- Ten a year. Each holds one motor and two wheel axles on the side of a small maze robot.
- Datum: board top, robot centre plane, midway between the axles. Sizes run along, out, up.
- Board: 1.6 thick; edge of a 50 long notch 29 out; 2.2 mm screw holes ±18.5 along, 26.5 out.
- Motor: 17 across, 6 mm pilot, two M1.6 threads on a vertical 10 mm line; face 26.6 out, axis 8.83 up. Must be removable.
- Axle collars: 4.63 mm shanks, ±13.5 along, 3.4 up; flanges seat 30.5 out, shanks end 23.9 out.
- Pinion boss, 5.5 across, starts 29.6 out; wheel gears start 32.6 out.
- Battery cradle: rests 19.9 up, M2 screws ±12 along, 27.25 out.
- Motor to axle spacing is 14.55, with 0.08 mm backlash.
- Load: 20 N upward on one wheel, 42.3 out.

The gear mesh depends on three holes, so the motor pilot and both collar seats are reamed in one milling set-up. Acetal is light, cuts cleanly and takes threads.

The plate is 6.5 mm thick, 0.1 mm less than the collar shanks, so each axle nut bears on metal. A 20 N wheel load presses a collar seat with about 10 MPa at its ends.

The motor sits in an 18 mm pocket, 2.6 mm deep. A 15 mm recess on the outside, 1.3 mm deep, takes its screw heads and the pinion's boss. That leaves a 2.6 mm wall for the screws to clamp.

A lip 1.5 mm high hangs in the board's notch with 0.1 mm of play and squares the bracket. Two M2 screws from below hold it. The wheel load tips it about its inner edge: 20 × 18.3/2.5 = 146 N. The screw nearer that wheel takes 32/37 of it, 127 N, so the threads are 5.2 mm deep.

The part in FreeCAD (millimetres):

```python
"""Drive bracket. x along the robot, y up from the board's top, z outward from the inner face."""

import math
import FreeCAD as App
import Part
from FreeCAD import Vector

board_t = 1.6
board_z = 6
deck = board_z + board_t
notch_y = 29
lead_in = 0.3
shell_z = 27.5
wheel_d = 22
wheelbase = 27
axle_z = wheel_d / 2
module = 0.3
pinion_teeth = 31
wheel_teeth = 66
centre_distance = module * (pinion_teeth + wheel_teeth) / 2
motor_rise = math.sqrt(centre_distance**2 - (wheelbase / 2) ** 2)
motor_z = axle_z + motor_rise
bracket_in, bracket_t, bracket_half, bracket_top_half, bracket_shoulder, bracket_r = 24, 6.5, 21.5, 15.5, 10, 1.5
bracket_out, bracket_h = bracket_in + bracket_t, shell_z - deck
key_h, key_play = 1.5, 0.1  # the lip that squares the bracket in the board's notch
key_t = bracket_out - notch_y - key_play
motor_pocket_w, motor_pocket_depth = 18, 2.6
screw_recess_d, screw_recess_depth = 15, 1.3  # for the motor screws and their washers; at 0.05 N m these press the acetal with about 15 MPa
base_screw_x, base_screw_y, top_screw_x, top_screw_y = 18.5, 26.5, 12, 27.25
m2_tap_depth, m2_drill_depth = 5.2, 6.5
collar_seat_d = 4.6
pilot_d = 6
motor_screw_circle = 10
motor_screw_hole = 1.8
sides = (-1, 1)  # toward either end of the robot; for the motor screws, down and up
bracket_corners = [(-bracket_half, -key_h), (bracket_half, -key_h), (bracket_half, bracket_shoulder), (bracket_top_half, bracket_h), (-bracket_top_half, bracket_h), (-bracket_half, bracket_shoulder)]
axle_holes = [(side * wheelbase / 2, axle_z - deck) for side in sides]
motor_hole = (0, motor_z - deck)
motor_screw_holes = [(0, motor_z - deck + side * motor_screw_circle / 2) for side in sides]

outline = Part.makePolygon([Vector(x, y, 0) for x, y in bracket_corners + bracket_corners[:1]])
bracket = Part.Face(outline).extrude(Vector(0, 0, bracket_t))
bracket = bracket.makeFillet(bracket_r, [e for e in bracket.Edges if e.BoundBox.ZLength > bracket_t / 2])
bracket = bracket.cut(Part.makeBox(2 * bracket_half, key_h, bracket_t - key_t, Vector(-bracket_half, -key_h, 0)))

motor_x, motor_y = motor_hole
pocket_r = motor_pocket_w / 2
left, right = Vector(motor_x - pocket_r, motor_y, 0), Vector(motor_x + pocket_r, motor_y, 0)
down = Vector(0, -bracket_h, 0)
pocket = Part.Wire([
    Part.Arc(right, Vector(motor_x, motor_y + pocket_r, 0), left).toShape(),
    Part.makeLine(left, left + down),
    Part.makeLine(left + down, right + down),
    Part.makeLine(right + down, right),
])
bracket = bracket.cut(Part.Face(pocket).extrude(Vector(0, 0, motor_pocket_depth)))

cuts = [Part.makeCylinder(screw_recess_d / 2, screw_recess_depth, Vector(*motor_hole, bracket_t - screw_recess_depth))]
for x, y in axle_holes:
    sink_r = collar_seat_d / 2 + lead_in
    cuts.append(Part.makeCylinder(collar_seat_d / 2, bracket_t, Vector(x, y, 0)))
    cuts.append(Part.makeCone(sink_r, 0, sink_r, Vector(x, y, bracket_t), Vector(0, 0, -1)))
for x, y in motor_screw_holes:
    cuts.append(Part.makeCylinder(motor_screw_hole / 2, bracket_t, Vector(x, y, 0)))

sink_r = pilot_d / 2 + lead_in
cuts.append(Part.makeCylinder(pilot_d / 2, bracket_t, Vector(*motor_hole, 0)))
cuts.append(Part.makeCone(sink_r, 0, sink_r, Vector(*motor_hole, motor_pocket_depth)))

for side in sides:
    for position, direction in (
        (Vector(side * base_screw_x, 0, base_screw_y - bracket_in), Vector(0, 1, 0)),
        (Vector(side * top_screw_x, bracket_h, top_screw_y - bracket_in), Vector(0, -1, 0)),
    ):
        cuts.append(Part.makeCylinder(1, m2_tap_depth, position, direction))
        cuts.append(Part.makeCylinder(0.8, m2_drill_depth, position, direction))

for tool in cuts:
    bracket = bracket.cut(tool)

result = bracket.removeSplitter()
Part.show(result)
```
